- Encloses a greased gear pair and carries a removable pump head.
- Datum: output axis at x = y = 0; joint face z = 0; +z toward the user.
- A flat bracket closes it at z = 0: M4 threads at (±37, −26) and (±37, 62), 4 mm dowels at (±26, 62). The floor is at y = −37.
- Gear wheel: 62.4 mm across, z 15 to 23; hub 22 mm, from z 5. Pinion: 11.4 mm across at (0, 35.7), z 14 to 24.
- Front bearing 12 × 28 × 8, its front face at z 34; the shaft passes on forward.
- Front panel: outer face at z 39, with a 40 mm hole on the axis and 14 mm holes at the head's fixing points.
- Head: four bosses, 8.9 mm across, seat at z 45 at (±32, −12) and (±32, 29). Two #8-32 screws on a diagonal reach 8.5 mm further in and pull 600 N each.
- Torque reaction 1.27 N m.
- 2,000 a year.

Box, bearing nose and four posts come as one A380 die casting, so machining is left to the joint, the bearing seat, the cups and the holes. The wall starts at 3.2 mm and has draft inside and out; even at the wheel's far face it clears the teeth by 0.8 mm.

The posts pass through the panel and end at z = 46.5. Each has a cup, 9.2 mm across and 1.5 mm deep, whose floor seats a boss and whose rim centres it. The thread below is 11 mm deep for the screw's 8.5. On its full cylinder the pull is 600 / (π × 4.17 × 8.5) = 5.4 MPa.

The posts' roots are cored to avoid thick metal, but 2 mm stays between core and drill point, so grease cannot leak along a screw.

The bearing sits in a 28.01 mm seat against a 5 mm front wall with a 22 mm opening. A flange 4.5 mm thick takes screws and dowels.

The model, in CadQuery:

```python
"""Gearcase. Joint face on z = 0, posts toward +Z. The joint is closed with non-setting flange sealant."""

from math import acos, atan2, cos, degrees, hypot, radians, sin, tan
import cadquery as cq

CHASSIS_T = 1.5
FOOT_H = 8
FLOOR_Z = FOOT_H + CHASSIS_T
M4_CLEAR = 4.5
AXIS_Z = 46.5
POSTS = [(x, y) for x in (-32, 32) for y in (-12, 29)]
POST_D = 11.5
CUP_D, CUP_DEPTH, LEAD = 9.2, 1.5, 0.7  # cups in the posts centre the head by its bosses; LEAD is the chamfer at their mouths
UNC8_D = 4.17
UNC8_DRILL = 3.45
POST_THREAD = 11
POST_DRILLED = 12.5
MODULE = 0.6
PINION_TEETH = 17
WHEEL_TEETH = 102
CENTRES = MODULE * (PINION_TEETH + WHEEL_TEETH) / 2
BOX_Y, BOX_H, BOX_WALL, BOX_DRAFT, FLANGE_T, FLANGE_TOP = 45, 28, 3.2, 1, 4.5, 68
WHEEL_ROOM_R, MOTOR_ROOM_R, BOX_CORNER = 36, 31, 8.5
BOX_SCREWS = [(x, y) for x in (-37, 37) for y in (-26, 62)]
BOX_DOWELS = [(-26, 62), (26, 62)]
DOWEL_D = 4
DOWEL_SLIP = DOWEL_D + 0.02
NOSE_D, NOSE_H, NOSE_BORE, FRONT_SEAT_Z = 35, 39, 22, 34
FRONT_BEARING = (12, 28, 8)
SEAT_PLAY = 0.01
SEAT_LEAD = 0.8
BRACKET_W = 86


def polar(r, angle):
    return r * cos(radians(angle)), r * sin(radians(angle))


def turned(*outline):
    """A round body about Z, from its (radius, z) outline."""
    return cq.Workplane("XZ").polyline(outline).close().revolve(360, (0, 0, 0), (0, 1, 0))


def drilled(d, depth):
    """The room that a 140 degree drill leaves below z = 0."""
    return turned((0, 0), (0, -depth - d / 2 * tan(radians(20))), (d / 2, -depth), (d / 2, 0))


def box_outline(inset):
    """The gearcase's wall runs round the wheel, the four posts and the pinion."""
    low_left, high_left, low_right, high_right = [(x, y, BOX_CORNER - inset) for x, y in POSTS]
    rounds = [(0, 0, WHEEL_ROOM_R - inset), low_right, high_right, (0, CENTRES, MOTOR_ROOM_R - inset), high_left, low_left]
    ways = [
        degrees(atan2(by - ay, bx - ax) - acos((ra - rb) / hypot(bx - ax, by - ay)))
        for (ax, ay, ra), (bx, by, rb) in zip(rounds, rounds[1:] + rounds[:1])
    ]

    def on(k, angle):
        x, y, r = rounds[k]
        dx, dy = polar(r, angle)
        return x + dx, y + dy

    outline = cq.Workplane("XY").moveTo(*on(-1, ways[-1]))
    for k in range(len(rounds)):
        start, end = ways[k - 1], ways[k]
        middle = start + (end - start) % 360 / 2
        outline = outline.lineTo(*on(k, start)).threePointArc(on(k, middle), on(k, end))
    return outline.close()


SOLE = FLOOR_Z - AXIS_Z
FLANGE_FOOT = SOLE + 0.2


def gearcase_outside():
    case = box_outline(0).extrude(BOX_H, taper=BOX_DRAFT).faces(">Z").edges().fillet(1.2)
    flange = (
        cq.Workplane("XY", origin=(0, (FLANGE_FOOT + FLANGE_TOP) / 2, 0))
        .placeSketch(cq.Sketch().rect(BRACKET_W, FLANGE_TOP - FLANGE_FOOT).vertices().fillet(6))
        .extrude(FLANGE_T, taper=BOX_DRAFT)
    )
    case = case.union(flange)
    case = case.union(cq.Solid.makeCone(NOSE_D / 2 + 0.3, NOSE_D / 2, NOSE_H - BOX_H, cq.Vector(0, 0, BOX_H)))
    for x, y in POSTS:
        case = case.union(cq.Solid.makeCone(POST_D / 2 + 0.4, POST_D / 2, BOX_Y + CUP_DEPTH - BOX_H, cq.Vector(x, y, BOX_H)))
    for z in (FLANGE_T, BOX_H):
        ledge = case.faces("|Z").filter(lambda f: abs(f.Center().z - z) < 0.1).val()
        case = case.newObject([e for w in ledge.innerWires() for e in w.Edges()]).fillet(0.6)
    return case


def gearcase_room():
    room = box_outline(BOX_WALL).extrude(BOX_H - BOX_WALL, taper=2 * BOX_DRAFT).faces(">Z").edges().fillet(1)
    for x, y in POSTS:  # the roots of the posts are cored
        room = room.union(cq.Solid.makeCone(3, 2.4, 5, cq.Vector(x, y, BOX_H - BOX_WALL)))
    return room


seat, mouth, cup = (FRONT_BEARING[1] + SEAT_PLAY) / 2, BOX_H - BOX_WALL, CUP_D / 2
case = (
    gearcase_outside()
    .cut(gearcase_room())
    .cut(turned((0, mouth), (seat + SEAT_LEAD, mouth), (seat, mouth + SEAT_LEAD), (seat, FRONT_SEAT_Z), (0, FRONT_SEAT_Z)))
)

post_cup = turned((0, 0), (cup, 0), (cup, CUP_DEPTH - LEAD), (cup + LEAD, CUP_DEPTH), (0, CUP_DEPTH))
post_drill = drilled(UNC8_DRILL, POST_DRILLED)
for x, y in POSTS:
    case = case.cut(post_cup.translate((x, y, BOX_Y))).cut(post_drill.translate((x, y, BOX_Y)))
case = case.copyWorkplane(cq.Workplane("XY", origin=(0, 0, BOX_Y))).pushPoints(POSTS).hole(UNC8_D, POST_THREAD)

result = (
    case.copyWorkplane(cq.Workplane("XY", origin=(0, 0, BOX_Y + CUP_DEPTH)))
    .pushPoints([(0, 0)])
    .hole(NOSE_BORE)
    .pushPoints(BOX_SCREWS)
    .hole(M4_CLEAR)
    .pushPoints(BOX_DOWELS)
    .hole(DOWEL_SLIP)
)
```
